The feed belt of a drum sander slides over this bed. 1,500 a year.

Datum is the centre of its top, with x across and y along the feed. Rollers 26 mm in diameter lie at y = -273 and +273, with their tops level with the bed. The one at +273 slides 3 mm toward the bed to slacken the belt. The rollers' brackets bolt to the bed's sides, 155 mm from the middle, 13 mm below the top:

- left: M6 at y = -220 and -245
- right: M6 at y = -195 and -245
- both: M5 at y = 205 and 229

The belt is 280 mm wide and returns underneath, down to 27 mm below the top. The bed stands on four machined seats, packed up to 37.5 mm below the top, with M8 threads at x = ±171, y = ±90, reached from above.

A separate bar, 296 mm long and 20 mm deep, will be welded across underneath at y = 0. The bed must carry 300 N. The rollers must end up parallel.

The belt needs a smooth top with room for its return, and the rollers need firm sides. A sheet folded into a hat gives both in one piece. It is 3.04 mm S235, which takes the welded bar well.

The top is 512 mm long, which leaves 4 mm to each roller, and still 1 mm to the one at +273 when it is slid in. The sides stand 310 mm apart outside and 304 mm inside, so the 280 mm belt has 12 mm each side on its way back.

The feet turn outward, so their screws can be reached from above with the belt in place. They are 250 mm long, enough to hold both seats on a side, with rounded corners. Their undersides lie 37.5 mm below the top, 10.5 mm under the returning belt.

Bending shifts holes slightly, and the bracket holes set how parallel the rollers are. So those are drilled in a jig after folding. Paint follows the welding.

CAD program (CadQuery, mm):

```python
"""Table. The origin lies 13 mm below the centre of its top, level with the rollers' axes."""

from math import sqrt
import cadquery as cq

BOTH = (1, -1)
THICK = 3.04
RADIUS = 3.2  # inside the bends
STAND_H = 670
SEAT_H = 59
TABLE_SCREW_X, TABLE_SCREW_Y = 171, 90
SHIM = 0.5  # under each foot of the table: leaves are peeled off until it lies parallel to the drum
BELT_H = 768
BELT_T = 1
ROLLER_D = 26
TABLE_W, TABLE_L, TABLE_FOOT = 155, 256, 125
BED_Z = BELT_H - BELT_T - ROLLER_D / 2
INFEED_BOLTS, BOX_SCREWS, SLIDE_SCREWS = (-220, -245), (-195, -245), (205, 229)

TABLE_SEAT = STAND_H + SEAT_H + SHIM - BED_Z
TABLE_HOLES = [(-1, 6.6, INFEED_BOLTS), (1, 6.6, BOX_SCREWS), (-1, 5.5, SLIDE_SCREWS), (1, 5.5, SLIDE_SCREWS)]

setback = RADIUS + THICK
wall_end = TABLE_SEAT + setback  # where the walls bend out into the feet
depth = ROLLER_D / 2 - wall_end

# top and side walls
inside = (
    cq.Workplane("XY", origin=(0, 0, wall_end))
    .box(2 * (TABLE_W - THICK), 2 * TABLE_L, depth - THICK, centered=(True, True, False))
    .edges("|Y and >Z")
    .fillet(RADIUS)
)
table = (
    cq.Workplane("XY", origin=(0, 0, wall_end))
    .box(2 * TABLE_W, 2 * TABLE_L, depth, centered=(True, True, False))
    .edges("|Y and >Z")
    .fillet(setback)
    .cut(inside)
)

# feet, each with its bend
bend_x = TABLE_W + RADIUS
foot_x = bend_x + 23
foot = (
    cq.Workplane("XZ")
    .moveTo(TABLE_W, wall_end)
    .threePointArc(
        (bend_x - RADIUS * sqrt(0.5), wall_end - RADIUS * sqrt(0.5)),
        (bend_x, TABLE_SEAT + THICK),
    )
    .lineTo(foot_x, TABLE_SEAT + THICK)
    .lineTo(foot_x, TABLE_SEAT)
    .lineTo(bend_x, TABLE_SEAT)
    .threePointArc(
        (bend_x - setback * sqrt(0.5), wall_end - setback * sqrt(0.5)),
        (TABLE_W - THICK, wall_end),
    )
    .close()
    .extrude(TABLE_FOOT, both=True)
    .edges("|Z and >X")
    .fillet(14)
)
table = table.union(foot).union(foot.mirror("YZ"))

# screw holes in the feet
table = table.cut(
    cq.Workplane("XY", origin=(0, 0, TABLE_SEAT))
    .pushPoints([(i * TABLE_SCREW_X, k * TABLE_SCREW_Y) for i in BOTH for k in BOTH])
    .circle(9 / 2)
    .extrude(THICK)
)

# holes in the side walls
for side, d, ys in TABLE_HOLES:
    table = table.cut(
        cq.Workplane("YZ", origin=(side * TABLE_W, 0, 0))
        .pushPoints([(y, 0) for y in ys])
        .circle(d / 2)
        .extrude(-side * (THICK + 1))
    )

result = table
```
